A robot joint's brake works by a small part that rises between the spokes of a wheel on the motor shaft and catches one at speed. Heights count from the face of the plate that guides it, in a bore 7.1 mm wide and 10 mm deep. The spokes lie between 1 and 3 mm below that face, and end 2 mm short of the bore's axis; their square corners pass it at 1.8 mm. Released, it must let them pass; it then rises 4 mm to the set position, stopped by the solenoid standing on the face. The solenoid's plunger has a blind 3 mm bore, from 2 to 6 mm above the face when released, reached through a 3.4 mm hole. A spring 4 mm across stands on the bore's floor and is 5 mm high when released. A spoke pushes sideways with up to 80 N. With six in each arm, 3,000 are needed a year.

The part has to be thin where spokes pass and thick where they are caught, so it is a stem with a head. The 3 mm stem leaves 0.5 mm to the middle of the spokes' tips, and 0.3 mm to their corners. The 7 mm head overlaps them by 1.5 mm.

Released, the head's top lies 4 mm below the face, 1 mm clear of the wheel. Raised by 4 mm, the 5.5 mm high head covers the spokes' full thickness, and the guide bore backs it against the 80 N. That force is small, but each catch is a blow on an edge. The pin is therefore O1 tool steel, turned, hardened to 54 HRC and ground.

The stem is 10 mm long, which puts 4 mm of it in the plunger, with 0.02 mm of press. A pocket in the head, 4.5 mm wide and deep, takes the spring. Without it the spring would have only 0.5 mm under the released head.

The part in build123d (millimetres):

```python
"""Brake pin, stem up. z = 0 is the head's lower end, 9.5 mm below the plate's face when released."""

import math
from functools import cache
from build123d import *

PIN_TIGHT = 0.02
PIN_HEAD = (7, 5.5)  # across, high
PIN_STEM = (3, 10)
PIN_POCKET = (4.5, 4.5)


def broken(points):
    """An outline whose corners (u, v, c) are chamfered by c."""
    out = []
    for before, (u, v, *c), after in zip(points[-1:] + points[:-1], points, points[1:] + points[:1]):
        for q in (before, after) if c else ():
            share = c[0] / math.hypot(q[0] - u, q[1] - v)
            out.append((u + (q[0] - u) * share, v + (q[1] - v) * share))
        out += [] if c else [(u, v)]
    return out


def sketch(points, plane=Plane.XY):
    return plane * Face(Wire.make_polygon(broken(points)))


def turned(points, mode=Mode.ADD):
    """Revolves a section of (r, z) corners about z."""
    revolve(sketch(points, Plane.XZ), Axis.Z, mode=mode)


def pin_section(stock=0):
    pocket, head, stem, top = PIN_POCKET[0] / 2, PIN_HEAD[0] / 2 + stock, (PIN_STEM[0] + PIN_TIGHT) / 2 + stock, PIN_HEAD[1] + PIN_STEM[1]
    return [(0, PIN_POCKET[1]), (pocket, PIN_POCKET[1]), (pocket, 0), (head, 0, 0.3), (head, PIN_HEAD[1], 0.1 + stock), (stem, PIN_HEAD[1]), (stem, top, 0.3), (0, top)]


@cache
def make_brake_pin():
    with BuildPart() as part:
        turned(pin_section())
    return part.part


result = make_brake_pin()
```
